Front flange of a DN 350 vacuum valve, and lid of the annular air chamber below it. Datum: bore axis and the underside, z = 0.

- Chamber side: flat JIS B 2290 350 A, bore 350, twelve M12 on 420 from 15°, mating O-ring at 380 to 396. Total height up to 35 mm.
- Body: 24 M8 threads on 450 from 7.5°; O-ring at radius 180; two 6 mm dowels, 6 proud, at radius 227, 30° and 195°.
- 32 springs, 22 mm outside, on radius 201 at every 30° and 9° to each side, none at 0, 90, 180 and 270°. Their lower ends stand at z −16, fitted length 42.5.
- The piston rises against the underside; with 7 bar below it the lid carries 28 kN.
- The spring space must breathe even with the chamber bolted on.
- An air line arrives at radius 228, 274°, and must end in a 2 mm nozzle over the piston at radius 207.
- Quantity: 200 a year.

The springs settle the height. They reach 26.5 mm into the ring, and 3.5 mm of floor above them makes 30 mm. The outside is 470 mm, which leaves metal round the 450 mm screw circle. From the air each screw carries 28 kN / 24 = 1.2 kN, light work for M8. Their heads are sunk 9 mm, below the mating face.

A 6061 ring blank is turned all over and drilled from both faces. The bolts lie between the spring groups, with about 6 mm of wall to the nearest pocket. On the front, the land between 380 and 396 has no holes.

Four 4.5 mm vents open into spring pockets. A mating flange can cover them, so a slot 1 mm deep in the underside also leads to the rim. The nozzle is fed by two slanted drillings that meet in a vee, which needs no plug. Each starts on a spot face, so that the thin drill doesn't wander.

CAD program (CadQuery, mm):

```python
"""Flange ring."""

from math import cos, radians, sin
import cadquery as cq


def polar(r, angle, centre=(0, 0)):
    return (centre[0] + r * cos(radians(angle)), centre[1] + r * sin(radians(angle)))


def ring_of(r, count, start=0):
    return [polar(r, start + i * 360 / count) for i in range(count)]


BORE_R, FACE_TO_FACE = 175, 126
BOLTS, BOLT_TAP, BOLT_SINK = ring_of(210, 12, 15), (12, 16), 15  # JIS B 2290 350 A flat flange, M12
BOLT_TAP_DRILL = (10.2, 19.5)
BODY_T = 96
SEAM = 0.8
FLANGE_R, FLANGE_T, FLANGE_SINK = 235, FACE_TO_FACE - BODY_T, (14.5, 9)
FLANGE_SCREWS, VENTS, VENT_D, SIDE_VENT = ring_of(225, 24, 7.5), ring_of(207, 4, 81), 4.5, 1
FLANGE_DOWELS = [polar(227, a) for a in (30, 195)]
DOWEL_HOLE = (6.1, 8)
PIN_R = 201
SPRINGS = [polar(PIN_R, a + b) for a in range(0, 360, 30) for b in (-9, 0, 9) if (a + b) % 90]  # between the bolts, and clear of the piston's pins, which stand on the same radius at every 45°
SPRING_POCKET = 23
POCKET_IN_FLANGE = 26.5
NOZZLE, BLEED_RISER = [cq.Vector(*polar(r, 274)) for r in (207, 228)]
BLEED_D = 3
NOZZLE_D = 2

FLANGE_INSIDE = [(BORE_R, 0), (BORE_R, FLANGE_T - 3), (BORE_R + 1, FLANGE_T - 2), (182, FLANGE_T - 2), (182, FLANGE_T)]
FLANGE_OUTSIDE = [(FLANGE_R, 0), (FLANGE_R, FLANGE_T - SEAM), (FLANGE_R - SEAM, FLANGE_T)]

ring = (
    cq.Workplane("XZ")
    .polyline(FLANGE_OUTSIDE + FLANGE_INSIDE[::-1])
    .close()
    .revolve(360, (0, 0, 0), (0, 1, 0))
)

# bolts, screws and vents, from the top face
ring = (
    ring.copyWorkplane(cq.Workplane("XY", origin=(0, 0, FLANGE_T)))
    .pushPoints(BOLTS)
    .cskHole(BOLT_TAP[0], BOLT_SINK, 90, depth=BOLT_TAP[1])
    .pushPoints(BOLTS)
    .hole(*BOLT_TAP_DRILL)
    .pushPoints(FLANGE_SCREWS)
    .cboreHole(9, *FLANGE_SINK)
    .pushPoints(VENTS)
    .hole(VENT_D)
)

# spring pockets and dowel holes, from the bottom face
springs = cq.Workplane("XY").pushPoints(SPRINGS).circle(SPRING_POCKET / 2).extrude(POCKET_IN_FLANGE)
dowels = cq.Workplane("XY").pushPoints(FLANGE_DOWELS).circle(DOWEL_HOLE[0] / 2).extrude(DOWEL_HOLE[1])
ring = ring.cut(springs).cut(dowels)

# lets the spring room breathe when a flange covers the four vents
side_vent = (
    cq.Workplane("XY")
    .center(226, 0)
    .rect(32, 8)
    .extrude(SIDE_VENT)
    .edges("|Z")
    .fillet(3.5)
)
ring = ring.cut(side_vent)

# two that meet in a vee, from the body's riser to the nozzle over the piston
apex = (NOZZLE + BLEED_RISER) * 0.5 + cq.Vector(0, 0, 1) * ((NOZZLE - BLEED_RISER).Length / 2)
for mouth, d in ((BLEED_RISER, BLEED_D), (NOZZLE, NOZZLE_D)):
    way = (apex - mouth).normalized()
    depth, spot = round((apex - mouth).Length) + 1, d + 1
    # a slanted drilling starts on a flat, square to the drill
    start = cq.Plane(origin=mouth - way * (spot / 2), normal=way)
    ring = ring.cut(cq.Workplane(start).circle(d / 2).extrude(depth + spot / 2))
    ring = ring.cut(cq.Workplane(start).circle(spot / 2).extrude(spot + 0.2))

result = ring
```
